Top of the turning half of a quadcopter's outrunner motor. It joins the magnets' steel ring to the shaft and should help to cool the windings. Datum: the shaft flange's face, z up; mm.

1. Shaft: 26 mm flange at z = 0, with an 8 mm pilot and four M3 threads on a 20 mm circle.
2. Propeller lock: a 40 mm cup that sits at z = 3.8 and is screwed through this piece into the shaft.
3. Magnet ring: steel, 81 bore, 83.5 outside, top at z = -3.2. The magnets inside it reach z = -8.7.
4. Windings and their leads stand up to z = -4.5 inside a radius of 37.
5. Torque up to 2.6 N m at 3,200 rpm. The cup and shaft carry 75 N of lift.
6. Rain and dust get in. 600 a year.

Lift goes straight from cup to shaft, so the bell carries mainly torque: 2.6 N m at 40.5 mm is 64 N round the rim. Aluminium 6061-T6 is ample and light.

A spigot of 81.08 mm presses into the ring with 0.08 mm of interference, helped by retaining compound. The top plate is 3.8 mm thick under the cup and thins to about 2 mm at the 88 mm rim. Four 3.4 mm holes pass the cup's screws.

Twenty vents, 10 mm wide and 3.5 mm high, are cut through the rim just under the plate. The fins left between them throw air outward and draw it past the windings. The cuts go only 0.3 mm into the spigot's pressed length; the 4.5 mm below them stay an unbroken ring and hold the press fit.

Spigot, inside and pilot bore are turned in one chucking, so that the magnets run true. The vents are milled afterwards from outside.

The model, in build123d:

```python
"""Rotor bell, z up. The shaft flange's face, the brief's z = 0, lies at z = 41.2 here."""

from math import cos, dist, radians, sin
from build123d import *

CAN_BORE = 81
CAN_ZS = (20, 38)
BELL_D, BELL_ZS, VENTS, VENT_W, VENT_H, VENT_R, FIN_R = 88, (41.2, 45), 20, 10, 3.5, 42.7, 39.2
BELL_SPIGOT_Z, BELL_PRESS = 33.2, 0.08  # an unbroken ring under the vents, pressed into the flux ring with retaining compound
PILOT_D, LOCK_CIRCLE = 8, 20
LOCK_SCREWS = [(LOCK_CIRCLE / 2 * cos(radians(a)), LOCK_CIRCLE / 2 * sin(radians(a))) for a in (45, 135, 225, 315)]
BELL_OUT = [((CAN_BORE + BELL_PRESS) / 2, BELL_SPIGOT_Z, 0.4), ((CAN_BORE + BELL_PRESS) / 2, CAN_ZS[1]), (BELL_D / 2, CAN_ZS[1], 0.3),
            (BELL_D / 2, 42.6), (BELL_D / 2 - 0.6, 43.2), (21, BELL_ZS[1])]
BELL_IN = [(FIN_R, BELL_SPIGOT_Z), (FIN_R, BELL_ZS[0]), (PILOT_D / 2, BELL_ZS[0], 0.4), (PILOT_D / 2, BELL_ZS[1])]


def plane_z(z):
    return Plane.XY.offset(z)


def chamfered(points):
    """An outline in which each (radius, z, chamfer) is replaced by the two ends of its chamfer."""
    out = []
    for before, point, after in zip([points[-1], *points], points, [*points[1:], points[0]]):
        toward = lambda other: tuple(a + (b - a) * point[2] / dist(point[:2], other[:2]) for a, b in zip(point[:2], other))
        out += [toward(before), toward(after)] if len(point) > 2 else [point]
    return out


def half_section(outside, inside=None):
    """The half section of a turned piece about Z."""
    inside = inside or [(0, outside[0][1]), (0, outside[-1][1])]
    return Plane.XZ * Face(Wire.make_polygon(chamfered([*outside, *inside[::-1]])))


with BuildPart() as bell:
    revolve(half_section(BELL_OUT, BELL_IN), Axis.Z)
    with BuildSketch(plane_z(BELL_ZS[0])):
        with PolarLocations(VENT_R + VENT_W / 2, VENTS):
            SlotCenterToCenter(VENT_W, VENT_W)  # the fins between the vents are a radial fan
    extrude(amount=-VENT_H, mode=Mode.SUBTRACT)
    with Locations(LOCK_SCREWS):
        Hole(1.7)

result = bell.part
```
